- Drives the worm in a powered finger's knuckle; 400 a year.
- Datum: middle of the worm, z toward the bevel gear.
- Worm: 8 mm long, 3.5 mm D-bore with its flat 1.35 mm from the axis.
- Thrust washers with 3.5 mm bore on both sides of the worm, out to z ±4.55. They take the worm's end load.
- Bronze bushes with 2.5 mm bore, from there to z ±7.55.
- Bevel gear: 2 mm D-bore, flat 0.75 mm from the axis, from z 8.7 to 10.8.
- Assembly: bevel, upper bush, washers and worm are in place first. The shaft enters from below through a 4 mm hole, and the lower bush follows.
- Torque at most 0.12 N m, at about 350 rpm when free. Locked, the wheel pushes the worm with 470 N along the axis, 3.5 mm off it, and 170 N sideways. Grease, some sweat.

All but the lower bush comes on from one end, so the diameters have to suit that order. The thickest part, the worm's seat, is 3.45 mm and passes the 4 mm hole and both washers. Above it come a 2.47 mm journal and a 1.97 mm end for the bevel; below it, a second 2.47 mm journal.

Two flats carry the torque, so no cross pin weakens so thin a shaft. The worm's flat lies 1.325 mm from the axis, just outside the journals' 1.235 mm radius, so grinding it leaves them round. In torsion the bevel's D is weakest: 0.12 N m gives about 120 MPa on the 1.72 mm circle inside it. Locked, 220 N on a bush, 1.6 mm from the seat, bends its journal at about 240 MPa.

The shaft is turned from 420 stainless, which bears some sweat under its grease and can be hardened for running in bronze. Journals, worm seat and its flat are ground afterwards.

The part in build123d (millimetres):

```python
"""Worm shaft."""

from build123d import *

MOTOR_Z = 13.5
SHAFT_D, SHAFT_FLAT = 2, 0.75  # flat: from the axis
BEVEL_TOE = 2.7
BEVEL_HUB = 4.8
WORM_L = 8
WORM_BORE = 3.5
WORM_FLAT = 1.35
WORM_PLAY = 0.05
JOURNAL_D = 2.5
BUSH_L = 3
RUN = 0.03
LIMB_Z = 4.55


def block(x0, x1, y0, y1, z0, z1):
    return Solid.make_box(x1 - x0, y1 - y0, z1 - z0, Plane((x0, y0, z0)))


def worm_shaft_profile():
    """(radius, z) from the lower end up: journal, the worm's seat, journal, the bevel's seat."""
    journal, seat, end = (JOURNAL_D - RUN) / 2, (WORM_BORE - WORM_PLAY) / 2, (SHAFT_D - RUN) / 2
    foot, collar, hub, top = 0.15 - LIMB_Z - BUSH_L, WORM_L / 2 + 0.45, MOTOR_Z - BEVEL_HUB, MOTOR_Z - BEVEL_TOE
    return [(journal - 0.3, foot), (journal, foot + 0.3), (journal, -collar), (seat, 0.5 - collar), (seat, collar - 0.3), (journal, collar),
            (journal, hub), (end, hub), (end, top - 0.2), (end - 0.2, top)]


profile = worm_shaft_profile()
with BuildPart() as shaft:
    with BuildSketch(Plane.XZ):
        Polygon((0, profile[0][1]), *profile, (0, profile[-1][1]), align=None)
    revolve(axis=Axis.Z)
    add(block(SHAFT_FLAT - RUN / 2, 2, -2, 2, MOTOR_Z - BEVEL_HUB, MOTOR_Z), mode=Mode.SUBTRACT)
    add(block(WORM_FLAT - WORM_PLAY / 2, 2, -2, 2, -LIMB_Z, LIMB_Z), mode=Mode.SUBTRACT)

result = shaft.part
```
